One soft part is to carry everything at a camera drone's tail. The origin is the tail post's axis at the guard's top; x forward, z up.

- The post is 6 mm across up to z 3, then 5. The guard's seat round it is at z −1, the main plate's underside at z 14, and the plate ends at x −3.8. Ahead of the post the plate, 3.5 thick, has an opening; from 3.2 to 7 mm to each side, this starts at x 2.5.
- The guard has a slot at x −30.8: 1.8 long, 8 wide, 2.3 deep. From x −32.5 forward the guard's top slopes down, to z −3 at x −4.5.
- A USB-C socket (8.94 × 3.26 mm) on a board of 12 × 11 × 0.8 faces aft, its mouth 1 mm beyond the board. Four 0.8 mm wires run forward past the post. The GPS module's lead goes the same way, and so does a light strip's, which comes up through the guard between x −24 and −13.5.
- A GPS holder hinges crosswise at x −35.5, z 10: barrel 12.4 mm long, a 4.2 mm trunnion at each end, friction held.
- A video antenna with a 3 to 3.5 mm stem leans 30° aft. A ring with a 6 mm bore, 4 high, clamps its socket.
- The receiver's T antenna, a 4.5 mm tube, lies crosswise about 29 mm up.

It must survive crashes. Yearly: 3,000.

Nearly every neighbour here is pushed in and held by grip, and the tail gets hit, so I mould the part in TPU.

A fork round the post is 0.4 mm taller than the space under the plate, so guard and plate pinch it. A tongue in the guard's slot stops it turning. Inside the fork a channel 9.2 mm wide leads the wires past the 5 mm post.

The USB board slides into a groove 0.4 mm narrower than itself, and a 0.6 mm barb rises behind it. The GPS ears have 3.8 mm holes for the 4.2 mm trunnions, which gives the friction. Two arms end in 4.6 mm eyes for the T antenna.

The antenna socket is 6.6 mm outside, with a bore tapering from 3.1 to 2.8 mm. A 1.4 mm slit lets the ring close it and the lead be laid in. Slides that pull square to the mould can't form that leaning bore, so a loose core pin does, drawn out by hand. Slides shape the flanks, the USB pocket and the socket's back.

CAD program (FreeCAD, mm):

```python
"""Tail mount."""

import FreeCAD as App
import Part
from FreeCAD import Vector
from math import radians, sin, tan

RING_Z, RING_TOP = 11, 21  # underside and top of the guard's rings, above the ground; the mount's own z = 0 is at RING_TOP, and its x = 0 at TAIL_POST_X
BAY_H = 24
PLATE_Z = RING_Z + BAY_H
TAIL_POST_X = -47.5
STANDOFF_L = 15
SEAT_Z = PLATE_Z - STANDOFF_L
SHOULDER_D = 6
SQUEEZE = 0.4  # by which the soft mounts grip what is pushed into them
DRAFT = 1
TAIL_SLOT_X, TAIL_SLOT = -78.3, (1.8, 8, 2.3)
GRIP_DRAFT = 0.5  # on faces that grip
TAIL_HALF, TAIL_INNER, FORK_HALF, FORK_INNER = 8, 6.2, 6.7, 4.6
TAIL_H = PLATE_Z - RING_TOP
TAIL_END, FORK_FROM, FORK_TO, FORK_FLOOR, CHANNEL_FROM = -35.8, -3.8, 4.2, 3, -10
CHANNEL_SPLIT = -7.5  # the channel opens upward before this, and downward under the socket
ROOM_H, CHANNEL_TOP, SHUT_OFF = 12, 18, 4  # where the hollow meets the channel, the mould halves shut on each other at this lean
TAIL_SIDE = [(TAIL_END, 0), (-29, 0), (-29, -0.3), (-5, -2.9), (FORK_FROM, -1.7), (FORK_FROM, TAIL_H), (-11.5, TAIL_H), (-12.5, 19.5, 1), (-17.5, 19.5, 2), (-31, 9), (-32, 6.8), (TAIL_END + 0.1, 6.8)]
FORK_SIDE = [(FORK_FROM, SEAT_Z - RING_TOP), (FORK_TO - 0.1, SEAT_Z - RING_TOP), (FORK_TO, 8, 6), (6.3, 13, 2), (6.3, 17, 0.8), (3.3, 17, 0.8),
             (3.3, TAIL_H + SQUEEZE), (FORK_FROM, TAIL_H + SQUEEZE)]  # squeezed between guard and main plate
TAIL_ROOM = [(-21.8, -4), (-5.5, -4), (-5.5 - (ROOM_H + 4) * tan(radians(SHUT_OFF)), ROOM_H), (-13, ROOM_H), (-14, 17), (-17.5, 17), (-21.5, 14)]
TAIL_SIDE_WINDOW = [(-23.8, 5, 1.5), (-10.2, 5, 1), (-11, 8.7, 3), (-14.5, 12.2, 2.5), (-20.5, 10.7, 3), (-23.8, 8.2, 2)]
ARM_SIDE = [(-11, 8.5, 2), (-5, 8.5, 2), (-6.4, 19, 20), (-4.8, 27), (-13.3, 27), (-11.6, 18, 20), (-12.6, 12, 3)]
ARM_FRONT = [(TAIL_INNER, 8), (TAIL_HALF, 8), (10.2, 13.5, 2), (9.8, 16, 3), (12.5, 25.5, 6), (12.5, 36), (9.9, 36), (9.7, 25), (TAIL_INNER, TAIL_H)]
EYE_AT, EYE_R, EYE_D, TIE_HOLE = (-9, 29.3), 4.9, 4.6, (-8.8, 24.5, 1.6)  # holds the receiver's T antenna
SOCKET_TOP, SOCKET_LEAN, SOCKET_D, SOCKET_L, SOCKET_SLIT = (-16.2, 25.7), 30, 6.6, 12, 1.4
SOCKET_BORE, SOCKET_DEPTH = 3.1, 17  # at its mouth; it grips a video antenna's stem of 3 to 3.5
COLLAR_H = 4
BEAD = 0.3  # in the ring, and its groove in the socket
GPS_AT, EAR_R, EAR_HALF = (-35.5, 10), 3, 7.6
GPS_WIRE_HOLE = (-27, 4.4)
USB_Z, USB_SHELL = 1.1, (7.35, 8.94, 3.26)  # standard USB-C receptacle
USB_BOARD, USB_OVERHANG, USB_BARB = (12, 11, 0.8), 1, 0.6  # the socket's mouth overhangs the board and its barb, flush with the mount
TRUNNION_D = 4.2
FAR = 150
XZ = App.Rotation(Vector(1, 0, 0), 90)  # stands a drawing up as a side view
YZ = App.Rotation(Vector(1, 1, 1), 120)  # stands a drawing up as a front view


def rounded(corners):
    """A face with straight sides through corners (x, y) or (x, y, radius)."""
    points, turns, edges = [Vector(c[0], c[1], 0) for c in corners], [], []
    for i, (corner, p) in enumerate(zip(corners, points)):
        r = corner[2] if len(corner) > 2 else 0
        back, on = (points[i - 1] - p).normalize(), (points[(i + 1) % len(points)] - p).normalize()
        half = back.getAngle(on) / 2
        turns.append((p + back * (r / tan(half)), p + (back + on).normalize() * (r / sin(half) - r), p + on * (r / tan(half))) if r else (p,))
    for turn, following in zip(turns, [*turns[1:], turns[0]]):
        if len(turn) == 3:
            edges.append(Part.Arc(*turn).toShape())
        edges.append(Part.LineSegment(turn[-1], following[0]).toShape())
    return Part.Face(Part.Wire(edges))


def disc(at, radius):
    """A round face about the point (x, y)."""
    return Part.Face(Part.Wire([Part.makeCircle(radius, Vector(at[0], at[1], 0))]))


def across(face, half=FAR, plane=XZ):
    """A side view, drawn through to both sides."""
    solid = face.translated(Vector(0, 0, -half)).extrude(Vector(0, 0, 2 * half))
    return solid.transformed(App.Placement(Vector(0, 0, 0), plane).toMatrix())


def tapered(y0, y1, z, z0, z1, drafts=(DRAFT, DRAFT)):
    """A wall along x from z0 to z1. It is y0 to y1 thick at the height z, and its two faces lean in toward the top."""
    a, b = (tan(radians(d)) for d in drafts)
    return across(rounded([(y0 + a * (z0 - z), z0), (y1 - b * (z0 - z), z0), (y1 - b * (z1 - z), z1), (y0 + a * (z1 - z), z1)]), plane=YZ)


SOCKET = App.Placement(Vector(SOCKET_TOP[0], 0, SOCKET_TOP[1]), App.Rotation(Vector(0, 1, 0), -SOCKET_LEAN))  # the video antenna's socket, from its mouth


def tail_room():
    """The hollow under the tail mount, and the hole for its standoff."""
    room = across(rounded(TAIL_ROOM)).common(tapered(-TAIL_INNER, TAIL_INNER, TAIL_ROOM[0][1], -5, 20))
    return room.fuse(Part.makeCylinder(SHOULDER_D / 2, FORK_FLOOR + 2, Vector(0, 0, -2)))


def usb_pocket():
    """Grips the USB board's edges. The board stops against the end of its groove, and a barb in the floor rises behind it."""
    width = USB_BOARD[1] - SQUEEZE
    board = Part.makeBox(USB_OVERHANG + USB_BOARD[0], width, USB_BOARD[2], Vector(TAIL_END, -width / 2, USB_Z))
    shell = Part.makeBox(TAIL_ROOM[-1][0] - TAIL_END, USB_SHELL[1], USB_SHELL[2], Vector(TAIL_END, -USB_SHELL[1] / 2, USB_Z + USB_BOARD[2]))
    barb = [(0, 0), (USB_OVERHANG, 0), (USB_OVERHANG, USB_BARB), (USB_OVERHANG - 0.3, USB_BARB)]
    return board.fuse(shell).removeSplitter().cut(across(rounded(barb)).translated(Vector(TAIL_END, 0, USB_Z)))


def bead(radius):
    """A V round the middle of the antenna ring's seat, which points inward from this radius."""
    middle = -COLLAR_H / 2
    tip = Vector(radius - BEAD, 0, middle)
    profile = Part.makePolygon([tip, Vector(radius + BEAD, 0, middle + 3 * BEAD), Vector(radius + BEAD, 0, middle - 3 * BEAD), tip])
    return Part.Face(profile).revolve(Vector(0, 0, 0), Vector(0, 0, 1), 360)


def socket_core():
    """The antenna socket's tapered bore and its slit, through which the antenna's lead is laid in."""
    bore = Part.makeCone(SOCKET_BORE / 2 - SOCKET_DEPTH * tan(radians(GRIP_DRAFT)), SOCKET_BORE / 2, SOCKET_DEPTH, Vector(0, 0, -SOCKET_DEPTH))
    ends = []
    for z in (0, -SOCKET_L):
        inset = -z * tan(radians(GRIP_DRAFT))
        x0, x1, y = inset, SOCKET_D / 2 + 1 - inset, SOCKET_SLIT / 2 - inset
        ends.append(Part.makePolygon([Vector(x0, -y, z), Vector(x1, -y, z), Vector(x1, y, z), Vector(x0, y, z), Vector(x0, -y, z)]))
    slit = Part.makeLoft(ends, True, True)
    return bore.fuse(slit).removeSplitter().transformed(SOCKET.toMatrix())


def tail_throat():
    """The channel's rear end, under the socket; it widens downward into the hollow."""
    inset = (CHANNEL_TOP - ROOM_H) * tan(radians(SHUT_OFF))
    side = [(CHANNEL_FROM, ROOM_H), (CHANNEL_SPLIT, ROOM_H), (CHANNEL_SPLIT - inset, CHANNEL_TOP), (CHANNEL_FROM + inset, CHANNEL_TOP)]
    return across(rounded(side)).common(tapered(-FORK_INNER, FORK_INNER, ROOM_H, ROOM_H, CHANNEL_TOP, (SHUT_OFF, SHUT_OFF)))


def tail_channel():
    """The channel in which the leads pass the standoff; it widens upward."""
    rear = [(CHANNEL_SPLIT - (z - ROOM_H) * tan(radians(SHUT_OFF)), z) for z in (CHANNEL_TOP + 1, 0)]
    channel = tapered(-FORK_INNER, FORK_INNER, FORK_FLOOR, FORK_FLOOR, CHANNEL_TOP, (-DRAFT, -DRAFT))
    return channel.common(across(rounded([*rear, (10, 0), (10, CHANNEL_TOP + 1)])))


arm = across(rounded(ARM_SIDE)).fuse(across(disc(EYE_AT, EYE_R))).removeSplitter()
arm = arm.cut(across(disc(EYE_AT, EYE_D / 2))).cut(across(disc(TIE_HOLE[:2], TIE_HOLE[2] / 2)))
arm = arm.common(across(rounded(ARM_FRONT), plane=YZ))
# the ear that carries the GPS holder
ear_web = rounded([(TAIL_END, 5.8), (-28, 7), (GPS_AT[0] + 2, GPS_AT[1] + 2), (GPS_AT[0] - 2.4, GPS_AT[1] - 1.4)])
ear_half = (EAR_HALF - TAIL_INNER) / 2
ear = across(disc(GPS_AT, EAR_R), ear_half).fuse(across(ear_web, ear_half)).removeSplitter()
ear_y = (TAIL_INNER + EAR_HALF) / 2

mount = across(rounded(TAIL_SIDE), TAIL_HALF).fuse(across(rounded(FORK_SIDE), FORK_HALF)).removeSplitter()
mount = mount.fuse(arm).fuse(arm.mirror(Vector(0, 0, 0), Vector(0, 1, 0))).removeSplitter()
for y in (ear_y, -ear_y):
    mount = mount.fuse(ear.translated(Vector(0, y, 0))).removeSplitter()
socket = Part.makeCylinder(SOCKET_D / 2, SOCKET_L, Vector(0, 0, -SOCKET_L))
mount = mount.fuse(socket.transformed(SOCKET.toMatrix())).removeSplitter()
mount = mount.cut(bead(SOCKET_D / 2).transformed(SOCKET.toMatrix()))
# a tongue keys its tail to the guard
tongue_l, tongue_w = TAIL_SLOT[0] - 0.2, TAIL_SLOT[1] - 0.4
tongue = Part.makeBox(tongue_l, tongue_w, 2, Vector(TAIL_SLOT_X - TAIL_POST_X - tongue_l / 2, -tongue_w / 2, -2))
mount = mount.fuse(tongue).removeSplitter()
for hollow in (tail_room(), usb_pocket(), socket_core(), tail_throat(), tail_channel()):
    mount = mount.cut(hollow)
mount = mount.cut(across(rounded(TAIL_SIDE_WINDOW), 12))
mount = mount.cut(Part.makeCone(GPS_WIRE_HOLE[1] / 2, GPS_WIRE_HOLE[1] / 2 + TAIL_H * tan(radians(DRAFT)), TAIL_H, Vector(GPS_WIRE_HOLE[0], 0, USB_Z + 2)))
mount = mount.cut(across(disc(GPS_AT, (TRUNNION_D - SQUEEZE) / 2)))

result = mount.removeSplitter()
Part.show(result)
```
